Design the driven wheel of a pool cleaner's track, running at 25 rpm in sandy, chlorinated water with up to 5 N m. Take z outward from its inner face. A plain bush, 28.08 mm outside at its flange and tapering 0.6 degrees a side to 27.5 mm at z = 29, is pressed in from that face; its 34 mm flange fills z = 0 to 1.5, and a retaining plate sits at z = 29.4. The track has 80 teeth to a turn at 71.5 mm pitch radius. Its teeth reach in to radius 67.5 up to z = 20.75 and to 68.8 beyond z = 22.75, with a groove to radius 70 between. Two 15-tooth gears of module 1.5, 20 degrees and +0.3 shift run inside the wheel, 45 mm from its axis, with teeth that cover at least z = 3 to 20.4. A cover enters from z = 33.5, with barbs at radius 63.7 and z = 26.4. We need 40,000 a year.

Both gear trains and the track meet in this wheel, so one moulding does it all: a 75-tooth ring gear inside, 80 track teeth outside and the hub. Acetal slides well in water and takes on little of it. At 5 N m the ring's teeth carry 5 / 0.056 = 89 N over 16.4 mm of width, about 10 MPa at the root.

The web starts at z = 21, just past the gears' ends, and the track teeth are drafted both ways from there. A flange beside it, 1.5 mm wide and 69.8 mm in radius, runs in the track's groove with 0.25 mm of play each side. It stands 2.3 mm deep before the high teeth and keeps the track on.

The ring gear is separated from the rim by a gap of about 3 mm, so no thick mass forms. Four ribbed spokes join the hub to the rim. A 0.7 mm bead inside the outer rim holds the cover's barbs.

The model, in CadQuery:

```python
"""Front wheel."""

import math
import cadquery as cq

DRAFT = 0.6
TOOTH_R = 70
WHEEL_TEETH = 80
WHEEL_Y, WHEEL_WIDE, ROOT_R, RIM_R = 138, 33.5, 66, 64
WEB_LOW, WEB_HIGH, GUIDE_HIGH, GUIDE_R = 21, 23.8, 22.5, TOOTH_R - 0.2  # the guide flange stands 2.3 deep before the track's high teeth
HUB_D = 34
HUB_LONG = 29
BUSH_D = 28
BUSH_FLANGE = 1.5
MODULE = 1.5
SHIFT = 0.3
BACKLASH = 0.2
RING_TEETH = 75
PINION_Y = 141


def lean(depth):
    """How far a drafted wall moves over that depth."""
    return abs(depth) * math.tan(math.radians(DRAFT))


def polar(radius, angle):
    return radius * math.cos(math.radians(angle)), radius * math.sin(math.radians(angle))


def rod(d, z0, z1):
    """A round post or hole, d across at z0 and narrower toward z1."""
    return cq.Solid.makeCone(d / 2, d / 2 - lean(z1 - z0), abs(z1 - z0),
                             cq.Vector(0, 0, z0), cq.Vector(0, 0, math.copysign(1, z1 - z0)))


def gear_outline(count, module, shift, z, thin, ring=False):
    """Involute teeth of 20 degrees, one of them on +x; for a ring gear, the gaps between its teeth."""
    pitch, pressure = module * count / 2, math.radians(20)
    base = pitch * math.cos(pressure)
    tip = pitch + module * ((1.25 if ring else 1) + shift) - thin
    root = pitch - module * ((1 if ring else 1.25) - shift) - thin
    thick = module * (math.pi / 2 + 2 * shift * math.tan(pressure) + (1 if ring else -1) * BACKLASH / 2)

    def involute(angle):
        return math.tan(angle) - angle

    def half(r):
        return math.degrees(thick / (2 * pitch) + involute(pressure) - involute(math.acos(min(base / r, 1)))
                            - thin / (r * math.cos(pressure)))

    def spot(r, way, k):
        return cq.Vector(*polar(r, 360 * k / count + way * half(r)), z)

    middle = (root + 2 * tip) / 3
    edges = []
    for k in range(count):
        edges += [cq.Edge.makeThreePointArc(spot(root, -1, k), spot(middle, -1, k), spot(tip, -1, k)),
                  cq.Edge.makeLine(spot(tip, -1, k), spot(tip, 1, k)),
                  cq.Edge.makeThreePointArc(spot(tip, 1, k), spot(middle, 1, k), spot(root, 1, k)),
                  cq.Edge.makeLine(spot(root, 1, k), spot(root, -1, k + 1))]
    return cq.Wire.assembleEdges(edges)


def gear(count, z0, z1, shift=0, ring=False, module=MODULE):
    """Teeth of full thickness at z0, drafted toward z1."""
    thin = lean(z1 - z0) * (-1 if ring else 1)
    return cq.Solid.makeLoft([gear_outline(count, module, shift, z0, 0, ring),
                              gear_outline(count, module, shift, z1, thin, ring)], True)


def rim_teeth(z0, z1):
    """The teeth that drive the track, drafted from z0."""
    corners = ((ROOT_R, -1.45), (TOOTH_R, -0.95), (TOOTH_R, 0.95), (ROOT_R, 1.45))
    wires = []
    for z, thin in ((z0, 0.05), (z1, 0.05 + lean(z1 - z0))):
        points = [cq.Vector(*polar(r - thin, 360 * k / WHEEL_TEETH + math.degrees((w - math.copysign(thin, w)) / r)), z)
                  for k in range(WHEEL_TEETH) for r, w in corners]
        wires.append(cq.Wire.makePolygon(points, close=True))
    return cq.Solid.makeLoft(wires, True)


BEAD_Z = 26.5


def make_rear_wheel():
    guide = cq.Workplane("XY", origin=(0, 0, WEB_LOW)).circle(GUIDE_R).extrude(GUIDE_HIGH - WEB_LOW)
    wheel = cq.Workplane(obj=rim_teeth(WEB_LOW, 0)).union(guide).union(rim_teeth(WEB_LOW, WHEEL_WIDE))

    # Hollow from both sides; the outer side has a bead for the cover
    outer_hollow = (
        cq.Workplane("XZ")
        .polyline([(0, WEB_HIGH), (RIM_R - 0.1, WEB_HIGH), (RIM_R, BEAD_Z), (RIM_R - 0.7, BEAD_Z), (RIM_R - 0.7, BEAD_Z + 1),
                   (RIM_R + 0.1, WHEEL_WIDE), (0, WHEEL_WIDE)])
        .close()
        .revolve(360, (0, 0), (0, 1))
    )
    wheel = wheel.cut(rod(2 * RIM_R, 0, WEB_LOW)).cut(outer_hollow)
    wheel = wheel.union(rod(HUB_D + 0.4, WEB_LOW, BUSH_FLANGE)).union(rod(HUB_D, WEB_HIGH, HUB_LONG))

    # Four spokes, each with two ribs
    rib_start, rib_end = HUB_D / 2 - 1, 58
    for start in (-9, 9):
        ribs = (
            cq.Workplane("XY", origin=(0, 0, WEB_HIGH))
            .polarArray((rib_start + rib_end) / 2, start, 360, 4)
            .rect(rib_end - rib_start, 1.8)
            .extrude(4, taper=DRAFT)
        )
        wheel = wheel.union(ribs)
    windows = (
        cq.Sketch()
        .circle(51)
        .circle(24, mode="s")
        .rect(120, 23, mode="s")
        .rect(23, 120, mode="s")
        .vertices()
        .fillet(5)
    )
    wheel = wheel.cut(cq.Workplane("XY", origin=(0, 0, WEB_LOW)).placeSketch(windows).extrude(WEB_HIGH - WEB_LOW))
    return wheel.cut(rod(BUSH_D, BUSH_FLANGE, HUB_LONG))


def make_front_wheel():
    """The rear wheel with a ring gear on its web."""
    low = PINION_Y - WHEEL_Y + 1
    ring = cq.Workplane(obj=rod(2 * RIM_R - 6, WEB_LOW, low)).cut(gear(RING_TEETH, WEB_LOW, low, SHIFT, ring=True))
    return make_rear_wheel().union(ring)


result = make_front_wheel()
```
